Warm flux fumes rise from each of the two soldering stations in a machine for solar cell strings, and a hood above each must gather them and hold the fan that draws them off. The solder melts under a lamp box that is 220 mm long and 230 mm wide; its centre lies 126 mm along the belt and 135 mm across it from the hood's centre. Centred on the hood's top, an 80 mm square steel duct with 2 mm walls leads upward and carries the hood; the fan below it is 150 mm square and 80 mm deep, weighs 0.95 kg, moves up to 300 m³/h, has screw holes on a 124 mm square and must go in from below, and its lead leaves upward beside the duct through a 9 mm gland. Moving cables of the station can rise to 170 mm below the duct's end, and 200 hoods are to be made a year.

The hood has to be wide at the mouth and just wider than the fan at the neck. The mouth is 300 mm square, where the fan's full flow would give 300/3600/0.09 = 0.9 m/s. The fan alone won't reach that: in the duct's 76 mm square, 300 m³/h runs at 14.4 m/s, which takes 0.6 × 14.4² = 125 Pa, and an axial fan gives its full flow only against no pressure. Half the flow takes 31 Pa and leaves 0.46 m/s at the mouth; the real flow must be read off the fan's curve before the fan is ordered. Sloping sides lead to a neck 160 mm square inside, so the fan passes up with 5 mm to spare on each side. The whole hood is about 152 mm high and stays above the cables. Hung where the brief has it, it wouldn't cover the lamp box, which reaches 126 + 110 = 236 mm and 135 + 115 = 250 mm from that centre, 86 mm and 100 mm past the mouth's edges; fumes that rise there would miss it. So hood and duct are to hang 126 mm along the belt and 135 mm across it from there, centred over the lamps, where the mouth reaches 40 mm and 35 mm past the lamp box on each side. The duct then stands 530 to 610 mm from the machine's middle, but the exhaust box under the roof, into which it leads, is 1000 mm wide and ends at 500 mm. Its designer is asked to make it 1000 + 2 × 135 = 1270 mm wide, and to move its openings for the two ducts by the same 126 mm and 135 mm. The roof is let down with the hoods on it, and in their new place they would catch a cross rail of the frame by 7.5 mm; the frame's designer is asked to set that rail 20 mm further from them, which leaves 12.5 mm. The program draws the hood about its own centre, so its shape is the same in either place.

DC01 sheet of 1.5 mm is laser-cut as one cross-shaped blank and folded from the rims inward, which needs no tool of its own. The corners are welded, and the hood is powder-coated together with its duct. A straight rim 18 mm deep stiffens the long lower edges.

The top has a 76 mm square opening, equal to the duct's inside. Two holes for M4 screws lie on a diagonal, 62 mm from both centre lines and thus outside the duct, where a key can reach them. A 10 mm hole lets the fan's lead out. Without these three the fan could be neither fixed nor wired, so the program cuts 4.5 mm holes at x, y = 62, 62 and -62, -62, and the 10 mm hole at 64, -45.

The part in build123d (millimetres):

```python
"""Fume hood."""

import math
from build123d import *

X, Y, Z = Vector(1, 0, 0), Vector(0, 1, 0), Vector(0, 0, 1)
BOTH = (1, -1)
CUT = Mode.SUBTRACT
SKIN_T = 1.5
CORNER_GAP = 0.2
HOOD_T = 1.5
DUCT = 80
HOOD_PROFILE = ((150, 0), (150, 18), (80, 82), (80, 150))  # half width, height
DUCT_WALL = 2  # of ducts and spigots
FAN_SCREWS, SCREW_CLEAR = 124, 4.5  # square pattern of the fan's holes; clearance for M4
FAN_LEAD, LEAD_HOLE = (64, -45), 10  # from the middle of the hood; for a gland of 9


def ends(span):
    return tuple(sorted(span)) if isinstance(span, tuple) else (-span / 2, span / 2)


def grown(span, by):
    low, high = ends(span)
    return low - by, high + by


def middle(span):
    return sum(ends(span)) / 2


def extent(span):
    low, high = ends(span)
    return high - low


def across(axis, at):
    """The sketch plane square to an axis; its coordinates are the other two, in the order x, y, z."""
    return {"x": Plane.YZ.offset(at), "y": Plane.XZ.offset(-at), "z": Plane.XY.offset(at)}[axis]


def pull(sketch, span, axis, mode):
    extrude(sketch.sketch, amount=extent(span), dir={"x": X, "y": Y, "z": Z}[axis], mode=mode)


def block(x, y, z, mode=Mode.ADD):
    with Locations((middle(x), middle(y), middle(z))):
        Box(extent(x), extent(y), extent(z), mode=mode)


def prism(corners, span, axis="z", mode=Mode.ADD):
    """An outline of (u, v) or (u, v, radius), extruded."""
    with BuildSketch(across(axis, ends(span)[0])) as sketch:
        with BuildLine():
            Polyline(*[c[:2] for c in corners], close=True)
        make_face()
        for u, v, radius in (c for c in corners if len(c) == 3):
            fillet(sketch.vertices().sort_by_distance((u, v, 0))[0], radius)
    pull(sketch, span, axis, mode)


def slab(u, v, span, radius, axis="z", mode=Mode.ADD):
    """A rectangle with round corners, extruded; a slot if the radius is half its width."""
    with BuildSketch(across(axis, ends(span)[0])) as sketch:
        with Locations((middle(u), middle(v))):
            if 2 * radius < round(min(extent(u), extent(v)), 6):
                RectangleRounded(extent(u), extent(v), radius)
            else:
                SlotOverall(max(extent(u), extent(v)), 2 * radius, rotation=90 * (extent(v) > extent(u)))
    pull(sketch, span, axis, mode)


def flange(at, out, up, width, height, t=SKIN_T, r=None, relieved=False, ears=0):
    """A square bend of inside radius r, or else t, with its leg. at: the middle of the sharp outside corner; the sheet runs out to it and folds up.
    ears: how far the leg reaches past each end of the bend."""
    outer = (r or t) + t
    if relieved:
        half = [(0, width / 2 + t), (-outer - t, width / 2 + t), (-outer - t, width / 2), (-outer, width / 2)]
        with BuildSketch(Plane(at, x_dir=out, z_dir=up)) as relief:
            Polygon(*half, *[(u, -v) for u, v in reversed(half)], align=None)
        extrude(relief.sketch, amount=t, dir=up, mode=CUT)
    square = Plane(at, x_dir=out, z_dir=out.cross(up))
    with BuildSketch(square) as section:
        with BuildLine():
            Polyline((0, outer), (0, height), (-t, height), (-t, outer))
            Line((-outer, t), (-outer, 0))
            for radius in (outer - t, outer):
                CenterArc((-outer, outer), radius, -90, 90)
        make_face()
    extrude(section.sketch, amount=width / 2, both=True)
    if ears:
        with BuildSketch(square) as leg:
            Polygon((0, outer), (0, height), (-t, height), (-t, outer), align=None)
        extrude(leg.sketch, amount=width / 2 + ears, both=True)


def pan(u, v, depth, t=SKIN_T, r=None, folded_ends=2):
    """A sheet with its outer face on z = 0 and its edges folded to z = depth: both sides, and the first or both ends."""
    up, r = Z if depth > 0 else -Z, r or t
    left, right = grown(u, -r - t)
    right = right if folded_ends == 2 else ends(u)[1]
    block((left, right), grown(v, -r - t), (0, t * up.Z))
    for s, edge in zip((-1, 1), ends(u)[:folded_ends]):
        flange((edge, middle(v), 0), s * X, up, extent(v) - 2 * (r + t), abs(depth), t, r, ears=r - CORNER_GAP)
    for s, edge in zip((-1, 1), ends(v)):
        flange(((left + right) / 2, edge, 0), s * Y, up, right - left, abs(depth), t, r, ears=r - CORNER_GAP)


def bore(d, span, at):
    """Round holes along z."""
    with BuildSketch(across("z", ends(span)[0])) as sketch:
        with Locations(*at):
            Circle(d / 2)
    pull(sketch, span, "z", CUT)


def hood_side():
    """Slope and rim of one side; the four meet at their inner edges."""
    (wide, _), (_, rim), (narrow, neck), (_, top) = HOOD_PROFILE
    lean, t, collar = math.atan2(wide - narrow, neck - rim), HOOD_T, neck + 10
    shift, run = t * math.tan(lean / 2), math.hypot(wide - narrow, neck - rim)
    with BuildPart() as side:
        prism([(wide, 0), (wide + t, 0), (wide + t, rim + shift, 2 * t), (narrow + t, neck + shift, t), (narrow + t, collar), (narrow, collar), (narrow, neck, 2 * t), (wide, rim, t)],
              2 * wide - t, "y")
        for s in BOTH:
            with BuildSketch(Plane((wide, 0, rim), x_dir=(narrow - wide, 0, neck - rim), z_dir=(math.cos(lean), 0, math.sin(lean)))):
                Polygon(*[(u, s * (v - CORNER_GAP)) for u, v in ((shift, wide - t), (run - 2 * shift, narrow), (2 * top, narrow), (2 * top, wide + t), (shift, wide + t))], align=None)
            extrude(amount=top, both=True, mode=CUT)
    return side.part


# Folded from one cross-shaped blank; the welds that close its corners are left undrawn
side, (_, _, (narrow, neck), (_, top)) = hood_side(), HOOD_PROFILE
with BuildPart() as piece:
    pan(2 * (narrow + HOOD_T), 2 * (narrow + HOOD_T), neck + 5 - top, HOOD_T)
    with Locations((0, 0, -top - HOOD_T)), PolarLocations(0, 4):
        add(side)
    slab(DUCT - 2 * DUCT_WALL, DUCT - 2 * DUCT_WALL, (-HOOD_T, 0), 2, mode=CUT)
    bore(SCREW_CLEAR, (-HOOD_T, 0), [(s * FAN_SCREWS / 2, s * FAN_SCREWS / 2) for s in BOTH])  # on a diagonal, outside the duct
    bore(LEAD_HOLE, (-HOOD_T, 0), [FAN_LEAD])

result = piece.part
```
